We have to fix a pusher propeller to a plain 5 mm motor shaft, with no flat and no thread, so that it runs true and comes off again. Take the middle of the propeller hub as zero and rearward as plus. The shaft ends at +1, and the motor's bell is at −14. The hub is 10 mm thick with an 8.1 mm bore, and a loose ring 16 mm across, which can be bored to suit, sits ahead of it from −11 to −5. An M8 nut 6.8 mm high closes on the hub's rear face, and an M3 spinner screw enters on the axis from behind, its tip reaching +8. Peak torque is 0.38 N m at up to 11,500 rpm, with about 16 N of thrust toward the motor.

A plain shaft has to be gripped all round, so this is a draw-in collet. The nut pulls it rearward, and its taper, 10 mm down to 8 mm over 6.5 mm, closes in the ring. A 0.8 mm slit from the front end to −2 lets it shrink on the shaft.

The grip must resist 0.38 N m / 2.5 mm = 152 N. With friction of 0.15 that takes about 320 N of pull from the nut, which a light turn of an M8 gives.

The 5 mm bore stops at +2, 1 mm past the shaft. Behind it the core is tapped M3 for the spinner, so one piece holds both. The M8 thread runs to +12, just through the nut.

It is turned in 7075-T6, which keeps the thin split jaws springy. Taper, hub seat and M8 thread are cut in one chucking, so they run true to each other. The bore is reamed from the other end and has to be clocked in to them.

The part in build123d (millimetres):

```python
"""Collet."""

from build123d import *

ADD = Mode.ADD
CUT = Mode.SUBTRACT
HERE = Location()


def block(x0, x1, y0, y1, z0, z1, mode=ADD, at=HERE):
    with Locations(at * Pos((x0 + x1) / 2, (y0 + y1) / 2, (z0 + z1) / 2)):
        Box(abs(x1 - x0), abs(y1 - y0), abs(z1 - z0), mode=mode)


def figure(corners, r=0.0, grow=0.0):
    """A sketch through corners, rounded and grown."""
    corners = list(corners)
    if sum(a[0] * b[1] - a[1] * b[0] for a, b in zip(corners, corners[1:] + corners[:1])) < 0:
        corners.reverse()
    with BuildSketch() as sketch:
        Polygon(*corners, align=None)
        if r:
            fillet(sketch.vertices(), r)
        if grow:
            offset(amount=grow)
    return sketch.face()


def turn(*profile, mode=ADD):
    """A revolve about z through (radius, z)."""
    revolve(Plane.XZ * figure(profile), Axis.Z, mode=mode)


COLLET = ((5, -12), (4, -5.5), (4, 11.2), (3.2, 12))  # radius, z rearward from the middle of the hub
COLLET_BORE, COLLET_SLIT = (5, 2), (0.8, -2)  # size, and where it ends

with BuildPart() as collet:
    turn((COLLET_BORE[0] / 2, COLLET[0][1]), *COLLET, (1.5, COLLET[-1][1]), (1.5, COLLET_BORE[1] + 0.6), (COLLET_BORE[0] / 2, COLLET_BORE[1]))
    block(-6, 6, -COLLET_SLIT[0] / 2, COLLET_SLIT[0] / 2, -13, COLLET_SLIT[1], CUT)

result = collet.part
```
